- Job: the fixed body of a direct-drive propeller motor. It holds stator and bearings and bolts to the drone's arm. Heights are from its foot.
- Arm: four M5 at (±19.8, ±19.8), in four pillars 13 mm wide; Ø44 pilot bore between them, 9.5 mm deep. The gaps between the pillars are open; supply wires cross there, from 2.9 mm under the foot. Six of a drone's twelve motors hang upside down.
- Stator: 76 mm bore, bonded from 19 to 41 mm; windings outside radius 42, from 14.5 mm up.
- Bearings 15 × 28 × 7, outer faces at 5.5 and 46 mm. Between them turns a spacer with a 24.4 mm collar; under the lower one, an 18 mm washer and screw head, together 4.9 mm high.
- Rotor: 124 mm across, turning from 14 mm up; its crown is 58 mm up.
- Three 4.5 mm phase wires leave toward -x, 5 mm apart, 6 mm up.
- Load: 312 N thrust, 19 N m peak.
- Cooling air must pass; rain must drain. 720 a year.

Nearly everything here is round and must run true, so it is turned from 6061-T6, then milled for the openings.

Both bearing seats are 27.99 mm for a light press, with a 25 mm shoulder between them that the spacer's collar passes. The stator sits on a shoulder at 19 mm. Peak torque puts 500 N on 5,250 mm² of bond, about 0.1 MPa, so glue is enough.

Between bearing neck and stator seat I hollow the body down to a 5 mm floor. That saves mass and gives the M5 heads room. Four 12 mm holes in the floor drain it.

In the motors that hang upside down, an open bore beyond the lower bearing would be a cup 28 mm wide and 7.5 mm deep, and rain would stand on the bearing. So the pilot's end has a recess 32 mm across and 1 mm deep. In those motors it takes a 1 mm aluminium disc, 31.8 mm across, glued in all round after the shaft's screw. The disc clears the screw head by 1.6 mm and lies flush with the pilot's end, 0.9 mm from the supply wires. Upright motors go without it: their bore opens downward and drains.

The rim flares from 76 mm at the foot to 116 mm, and ends at 10 mm, 4 mm under the rotor. Twelve vents in it, with 3.9 mm ribs between, let air up to the windings. A 16 mm wide notch lets out the phase wires.

CAD program (CadQuery, mm):

```python
"""Motor base."""

import math
import cadquery as cq

LEAD_IN = 0.5
FINE_BLEND = 3.2
MOTOR_PCD, MOTOR_PILOT = 56, 44
MOTOR_HOLE = MOTOR_PCD / 2 * math.sqrt(0.5)
BASE_D, BASE_FOOT, BASE_RIM, BASE_FLOOR, PILOT_H = 116, 38, (7.5, 10), 5, 2
STATOR_BORE = 76
STATOR_Z = (19, 41)
WELL, SEAT_TOP, NECK_TOP = (17.5, 35.5), 42, 46
BEARING_OD = 28
BEARING_W = 7
BEARING_Z = (5.5, 39)
OUTER_SEAT_R = BEARING_OD / 2 - 0.005
BEARING_SHOULDER = 25
BASE_VENTS, BASE_VENT, BASE_RIB, DRAIN_D = 12, (42, 54), 4, 12
RECESS_D, RECESS_H = 32, 1      # for the disc that keeps rain off the lower bearing where the motor hangs upside down
CLEAR = {3: 3.4, 4: 4.5, 5: 5.5, 6: 6.6}

BASE_PROFILE = [(MOTOR_PILOT / 2 - 0.55, -PILOT_H), (MOTOR_PILOT / 2 - 0.05, 0.5 - PILOT_H), (MOTOR_PILOT / 2 - 0.05, 0), (BASE_FOOT, 0), (BASE_D / 2, BASE_RIM[0]), (BASE_D / 2, BASE_RIM[1]),
                (STATOR_BORE / 2 + 1.5, BASE_RIM[1]), (STATOR_BORE / 2 + 1.5, STATOR_Z[0]), (STATOR_BORE / 2 - 0.03, STATOR_Z[0]), (STATOR_BORE / 2 - 0.03, SEAT_TOP - 0.5), (STATOR_BORE / 2 - 0.53, SEAT_TOP),
                (WELL[0], SEAT_TOP), (WELL[0], NECK_TOP)]
BASE_BORE = [(OUTER_SEAT_R + LEAD_IN, NECK_TOP), (OUTER_SEAT_R, NECK_TOP - LEAD_IN), (OUTER_SEAT_R, BEARING_Z[1]), (BEARING_SHOULDER / 2, BEARING_Z[1]), (BEARING_SHOULDER / 2, BEARING_Z[0] + BEARING_W),
             (OUTER_SEAT_R, BEARING_Z[0] + BEARING_W), (OUTER_SEAT_R, RECESS_H + LEAD_IN - PILOT_H), (OUTER_SEAT_R + LEAD_IN, RECESS_H - PILOT_H),
             (RECESS_D / 2, RECESS_H - PILOT_H), (RECESS_D / 2, -PILOT_H)]

half = [r * math.tan(math.radians(180 / BASE_VENTS)) - BASE_RIB / 2 for r in BASE_VENT]
vent = (
    cq.Workplane("XY")
    .polyline([(BASE_VENT[i], s * half[i]) for i, s in ((0, -1), (1, -1), (1, 1), (0, 1))])
    .close()
    .extrude(BASE_RIM[1])
    .edges("|Z")
    .fillet(FINE_BLEND)
    .val()
)
vents = (
    cq.Workplane("XY")
    .polarArray(0, 0, 360, BASE_VENTS)
    .eachpoint(lambda loc: vent.moved(loc))
)

base = (
    cq.Workplane("XZ")
    .polyline(BASE_PROFILE + BASE_BORE)
    .close()
    .revolve(360, (0, 0, 0), (0, 1, 0))
    # well, motor screws and drains
    .copyWorkplane(cq.Workplane("XY", origin=(0, 0, BASE_FLOOR)))
    .circle(WELL[1])
    .circle(WELL[0])
    .cutBlind(NECK_TOP)
    .rarray(2 * MOTOR_HOLE, 2 * MOTOR_HOLE, 2, 2)
    .circle(CLEAR[5] / 2)
    .cutBlind(-BASE_FLOOR)
    .polarArray(sum(WELL) / 2 + 2, 0, 360, 4)
    .circle(DRAIN_D / 2)
    .cutBlind(-BASE_FLOOR)
    .cut(vents)
    # way out for the phase wires
    .copyWorkplane(cq.Workplane("XY"))
    .pushPoints([(-BASE_D / 2, 0)])
    .rect(14, 16)
    .cutBlind(BASE_RIM[1])
)

result = base
```
